This roller drives the belt of a bag conveyor. The belt is 140 mm wide, 2 mm thick and centred on the roller. It must keep within 2% of sealing bands that run at 11.96 m/min when the drive shaft turns at 76.7 rpm.

The drive comes 1:1 from a 20-tooth HTD 5M pulley by a toothed belt 9 mm wide. Its middle is 59.5 mm from the roller's middle, so it runs inside the conveyor belt's loop. A separate ring, 26 mm bore, 48 mm outside and 8 mm wide, goes on that end to keep the toothed belt on and to bear the conveyor belt's edge.

The roller turns on two 6900 bearings (10 x 22 x 6 mm), with their outer faces 73 mm from the middle and a 13 mm spacer tube between them. The frame's cheeks are 152 mm apart. Belt pull is about 25 N, still to be tested. The rooms are damp. 800 a year.

Speed sets the diameter. A 48 mm barrel under a 2 mm belt drives at 50 mm: π x 0.050 x 76.7 = 12.05 m/min, 0.7% faster than the bands.

The roller is 146 mm long, turned from 6061 bar, and has its pulley cut into it, which saves a joint under the belt. The 20 teeth are 10 mm long for the 9 mm belt. They are milled from the end, so everything outside them must lie below their grooves. The grooves' floor is at 26.4 mm and the ring's seat at 25.94 mm, and a 2 mm relief behind the teeth lets the cutter run out.

The ring is bonded on with 0.06 mm of clearance. Only 2 mm of wall lies between its seat and the bearing, and a press fit would squeeze the bearing.

Both bearing seats are 0.01 mm under 22 mm, a light press. Between them the bore is 19 mm, which leaves a shoulder for each outer ring and clears the spacer tube.

The model, in CadQuery:

```python
"""Drive roller."""

import cadquery as cq

LIGHT_PRESS = 0.01
BEARINGS = {"6201": (12, 32, 10), "6001": (12, 28, 8), "6000": (10, 26, 8), "6900": (10, 22, 6), "626": (6, 19, 6)}
ROLLER_D = 48
ROLLER_L = 146
PULLEY_TEETH, PULLEY_D, PULLEY_Y, TOOTHED_W = 20, 30.7, 59.5, 9  # HTD 5M
PULLEY_GROOVE = 3.2
TOOTHED_L = ROLLER_L / 2 - PULLEY_Y + TOOTHED_W / 2
ROLLER_BORE = 19
PULLEY_DEPTH, PULLEY_TIP = 2.16, 0.48  # HTD 5M groove depth and tip radius
ROLLER_NECK, ROLLER_RING_W, RING_BOND = 26, 8, 0.06  # a ring bonded on beyond the teeth keeps the toothed belt on and bears the conveyor belt's edge


def roller_body(lead=0.5):
    """The roller and its neck, with a lead-in chamfer at both ends."""
    r, neck = ROLLER_D / 2, (ROLLER_NECK - RING_BOND) / 2
    end = ROLLER_L / 2
    shoulder = end - TOOTHED_L - 2
    return (
        cq.Workplane("XZ")
        .polyline([
            (0, -end),
            (r - lead, -end),
            (r, -end + lead),
            (r, shoulder),
            (neck, shoulder),
            (neck, end - lead),
            (neck - lead, end),
            (0, end),
        ])
        .close()
        .revolve(360, (0, 0, 0), (0, 1, 0))
    )


def pulley_outline():
    """HTD 5M: round grooves that open through rounded tips."""
    return (
        cq.Sketch()
        .circle(PULLEY_D / 2)
        .parray((PULLEY_D + PULLEY_GROOVE) / 2 - PULLEY_DEPTH, 0, 360, PULLEY_TEETH)
        .circle(PULLEY_GROOVE / 2, mode="s")
        .reset()
        .vertices()
        .fillet(PULLEY_TIP)
        .reset()
    )


def roller_seats(body):
    d, outside, w = BEARINGS["6900"]
    return (
        body
        .faces(">Z").workplane().cboreHole(ROLLER_BORE, outside - LIGHT_PRESS, w)
        .faces("<Z").workplane().hole(outside - LIGHT_PRESS, w)
    )


pulley = (
    cq.Workplane("XY", origin=(0, 0, ROLLER_L / 2 - TOOTHED_L))
    .placeSketch(pulley_outline())
    .extrude(TOOTHED_L - ROLLER_RING_W)
)

result = roller_seats(roller_body().union(pulley))
```
